- Needed: 20,000 a year of the rigid port that joins a soft vacuum cup to a gripper's stem, and passes both air and load.
- Datum: centre of the part's underside, heights upward.
- Stem: G3/8 male, ISO 228-1, 12 mm of thread, entering from above and sealing with a washer on the port's face. Spanner: 22 mm.
- Cup body: injection-moulded polyurethane, 55 Shore A, with a collar 55.5 mm across and its top at 6.5. It is fed from a bush that seals in a 12 mm hole, through a gap from 0 to -4.
- Below the gap, which this part must hold open: a polyurethane pad with three holes, 2.2 mm across and 1.8 mm deep, equally spaced on a 16 mm circle.
- Port face no higher than 25.
- Loads at the port face: 650 N upward or 602 N sideways.
- Drawing oil, 15 to 40 °C. Low cost and mass matter.

Soft polyurethane can peel off a smooth plug, so the fitting needs something for the collar to close round. Eighteen ribs, 1.9 mm wide, carry a ring 51 mm across outside and 43 mm inside. Channels between them open on top inside the ring, so melt passes through and drives the air out. The ribs also resist the spanner's twist. With no bond, 602 N sideways puts 2 × 602 × 18.3/(18 × 25.5) = 48 N on the worst rib: 38 MPa in plain bending, and more at its root.

Glass-filled nylon, injection moulded, gives this shape cheaply and stands about 100 MPa. The thread is tapped afterwards, 14 mm deep for the 12 mm stud, so shrinkage doesn't touch its size. 

The hexagon is 0.1 mm under 22 mm, and puts the port face at 20 mm. Three 2.4 mm pegs bite 0.25 mm into the floors of the pad's holes and keep the gap at 4 mm.

The part in CadQuery (millimetres):

```python
"""Fitting."""

from math import cos, radians, tan
import cadquery as cq

DRAFT = 1
CROWN_T = 4  # between pad and fitting; the whole body is fed through it
PEG_HOLE_DEPTH = 1.8
HEX_AF = 22
HEX_PLAY = 0.1  # off the flats, so that a 22 spanner fits the largest moulding
HEX_H = 12
HEX_EDGE_R = 1
HEX_ROOT_R = 0.7
HEX_DRAFT = 0.5
HEX_FACE_D = 23.4  # the corners are chamfered at 45 degrees outside it
FLANGE_D = 39
FLANGE_TOP = 8
FLANGE_CHAMFER = 0.9
THREAD_D = 16.662  # G3/8, ISO 228-1
THREAD_OVER = 0.06  # tapped to the middle of the tolerance, which is +0.127/-0 on the pitch diameter
THREAD_DEPTH = 14  # the 12 long G3/8 stud of ISO 1179, and the tap's lead
TAP_DRILL_D = 19 / 32 * 25.4  # the minor diameter may be 14.95 to 15.395
DRILL_POINT = 118  # degrees
PORT_DEPTH = 17
PORT_CHAMFER_D = 17.4
THROAT_D = 12  # reamed: it seals on the sprue bush of the body's mould
ANCHOR_D = 51
ANCHOR_INNER_D = 43  # the body's polyurethane closes all round this ring
ANCHOR_T = 3.5  # at its edge
RIB_COUNT = 18  # they carry the ring and key the body against twisting
RIB_W = 1.9
RIB_H = 4.9  # where they leave the flange
CHANNEL_INNER_D = 19  # between the ribs, and open to the collar's top, so that the melt drives the air out
CHANNEL_H = 5.4
CHANNEL_RAMP = 2.2  # leaves no dead corner at the inner end
PEG_COUNT = 3  # they stand the fitting on the pad, and clamp the pad on its core once the mould is shut
PEG_CIRCLE_D = 16
PEG_D = 2.4
PEG_BITE = 0.25  # into the floors of their holes
PEG_LEAD_IN = 0.4
INSIDE_R = 0.5
PORT_TOP = FLANGE_TOP + HEX_H
PORT_D = THREAD_D + THREAD_OVER
DRILLED_END = PORT_TOP - PORT_DEPTH
PEG_L = CROWN_T + PEG_HOLE_DEPTH + PEG_BITE
PEG_CLOCK = 180 / PEG_COUNT + 180 / RIB_COUNT  # in line with ribs


def lean(height, angle=DRAFT):
    """How far a drafted wall leans over this height."""
    return height * tan(radians(angle))


def drill_point(d):
    """The length in which a drill's point narrows by d."""
    return d / 2 / tan(radians(DRILL_POINT / 2))


def channel():
    """The room between two ribs: it ramps up under the flange, and comes out on top inside the anchor ring."""
    half_angle = radians(180 / RIB_COUNT)
    inner, outer = ((d / 2, d / 2 * tan(half_angle) - RIB_W / 2 / cos(half_angle)) for d in (CHANNEL_INNER_D, ANCHOR_INNER_D))
    return (
        cq.Workplane("XY")
        .polyline([(inner[0], -inner[1]), (outer[0], -outer[1]), outer, inner])
        .close()
        .extrude(CHANNEL_H, taper=DRAFT)
        .faces(">Z")
        .edges("<X")
        .chamfer(CHANNEL_RAMP)
        .edges("not <Z")
        .fillet(INSIDE_R)
    )


def peg():
    """One peg, hanging from the fitting's underside."""
    return (
        cq.Workplane("XZ")
        .polyline(
            [
                (0, -PEG_L),
                (PEG_D / 2 - PEG_LEAD_IN, -PEG_L),
                (PEG_D / 2, -PEG_L + PEG_LEAD_IN),
                (PEG_D / 2, -CROWN_T),
                (PEG_D / 2 + lean(CROWN_T), 0),
                (0, 0),
            ]
        )
        .close()
        .revolve(360, (0, 0), (0, 1))
    )


def flange():
    """The flange on its anchor disc, before the channels leave only ribs and a ring of the disc."""
    flange_edge = FLANGE_TOP - FLANGE_CHAMFER
    anchor_edge, anchor_root = (ANCHOR_D / 2 - lean(ANCHOR_T), ANCHOR_T), (FLANGE_D / 2 + lean(flange_edge - RIB_H), RIB_H)
    section = (
        cq.Sketch()
        .polygon(
            [
                (0, 0),
                (ANCHOR_D / 2, 0),
                anchor_edge,
                anchor_root,
                (FLANGE_D / 2, flange_edge),
                (FLANGE_D / 2 - FLANGE_CHAMFER, FLANGE_TOP),
                (0, FLANGE_TOP),
                (0, 0),
            ]
        )
        .vertices(">>Y[1] or >>Y[2]")  # the anchor's edge and root
        .fillet(INSIDE_R)
    )
    return cq.Workplane("XZ").placeSketch(section).revolve(360, (0, 0), (0, 1))


def fitting_shape():
    """Hexagon, flange, ribs, anchor ring and pegs, without the port."""
    disc, one_channel, one_peg = flange(), channel().val(), peg().val()

    # Hexagon with rounded edges and chamfered corners
    shape = (
        cq.Workplane("XY", origin=(0, 0, FLANGE_TOP))
        .polygon(6, HEX_AF - HEX_PLAY - 2 * HEX_EDGE_R, circumscribed=True)
        .offset2D(HEX_EDGE_R)
        .extrude(HEX_H, taper=HEX_DRAFT)
        .intersect(cq.Solid.makeCone(HEX_FACE_D / 2 + HEX_H, HEX_FACE_D / 2, HEX_H, pnt=cq.Vector(0, 0, FLANGE_TOP)))
        .rotate((0, 0, 0), (0, 0, 1), 30)  # corners on the x axis
    )

    # Flange, blended into the hexagon
    shape = shape.union(disc)
    flange_face = shape.faces("|Z").faces(">Z[-2]").val()
    shape = shape.newObject(flange_face.innerWires()[0].Edges()).fillet(HEX_ROOT_R)

    # Underneath: channels and pegs
    channels = cq.Workplane("XY").polarArray(0, 0, 360, RIB_COUNT).eachpoint(lambda loc: one_channel.moved(loc))
    pegs = cq.Workplane("XY").polarArray(PEG_CIRCLE_D / 2, PEG_CLOCK, 360, PEG_COUNT).eachpoint(lambda loc: one_peg.moved(loc))
    return shape.cut(channels).union(pegs)


def make_fitting():
    """White fitting: hexagon, flange, and the ribbed anchor ring that lies in the collar."""
    thread_end = PORT_TOP - THREAD_DEPTH

    # Port, from below: throat, the tap drill's point and run-out, the G3/8 thread, and the entry chamfer
    port = (
        cq.Workplane("XZ")
        .polyline(
            [
                (0, 0),
                (THROAT_D / 2, 0),
                (THROAT_D / 2, DRILLED_END - drill_point(TAP_DRILL_D - THROAT_D)),
                (TAP_DRILL_D / 2, DRILLED_END),
                (TAP_DRILL_D / 2, thread_end),
                (PORT_D / 2, thread_end),
                (PORT_D / 2, PORT_TOP - (PORT_CHAMFER_D - PORT_D) / 2),
                (PORT_CHAMFER_D / 2, PORT_TOP),
                (0, PORT_TOP),
            ]
        )
        .close()
        .revolve(360, (0, 0), (0, 1))
    )
    return fitting_shape().cut(port)


result = make_fitting()
```
